The driven wheels of our 35 kg indoor robot base need a tread. It must grip hard office floors, run quietly and stay on its rim when the robot turns on the spot and scrubs the tread sideways.

The rim is aluminium, 178 mm in diameter and 30 wide, with a groove 5 wide and 1.5 deep round its middle. The rolling diameter must be 200 mm, since the odometry is scaled to it. Fixed metal lies 21 mm inboard of the rim's middle plane, and a floor plate lies 106 mm above the axle.

Load per wheel is up to 172 N. Drive torque peaks at 4.6 N m, and speed is 1 m/s. Allow for 140 N of side force in a turn. Quantity: 100 a year.

Odometry wants a rolling diameter that does not change with pressure, so the tyre is solid. Natural rubber grips well and suits dry indoor floors. It is pressed and cured directly on the rim, which avoids fitting and gluing a finished tyre. The rim must first be cleaned, roughened and coated with a rubber-to-metal bonding agent, as the rubber does not hold reliably on bare aluminium.

The rubber is 11 mm thick, from 178 to 200 mm in diameter, and as wide as the rim at 30 mm. A rib 5 mm wide and 1.5 high fills the rim's groove. The 140 N of side force enters at the contact patch, about 30 mm long. The bond there, 30 × 30 = 900 mm², takes it at 0.16 MPa in shear, and its lever of 11 mm adds 140 × 11 / (30 × 30² / 6) = 0.34 MPa of pull at the edge; a sound bond stands several MPa. If the bond gave way, the rib would not keep the tyre on: its side has only 30 × 1.5 = 45 mm² there, and at 3.1 MPa the soft rib would fold and climb out of the groove. A tyre whose bond has begun to lift must be replaced.

Drive torque is an easier load: 4.6 N m at the rim's 89 mm radius is 52 N, or 0.06 MPa on the same 900 mm² of bond.

Both shoulders are rounded to 6 mm, so the edge does not catch on floor joints when the wheel scrubs round. The tread is plain, as there is no water to clear.

The part in FreeCAD (millimetres):

```python
"""Tyre. Solid rubber, moulded on the rim."""

import FreeCAD as App
import Part
from FreeCAD import Vector

WHEEL_D = 200
TYRE_W = 30
TYRE_EDGE_R = 6
RIM_D = 178
RIM_GROOVE_W, RIM_GROOVE_DEEP = 5, 1.5  # keys the tyre

tyre = Part.makeCylinder(WHEEL_D / 2, TYRE_W, Vector(0, 0, -TYRE_W / 2))
tyre = tyre.makeFillet(TYRE_EDGE_R, [e for e in tyre.Edges if isinstance(e.Curve, Part.Circle)])

# Bore, leaving the rib that sits in the rim groove
tyre = tyre.cut(Part.makeCylinder(RIM_D / 2 - RIM_GROOVE_DEEP, TYRE_W, Vector(0, 0, -TYRE_W / 2)))
side_w = (TYRE_W - RIM_GROOVE_W) / 2
for z in (-TYRE_W / 2, RIM_GROOVE_W / 2):
    tyre = tyre.cut(Part.makeCylinder(RIM_D / 2, side_w, Vector(0, 0, z)))

result = tyre.removeSplitter()
Part.show(result)
```
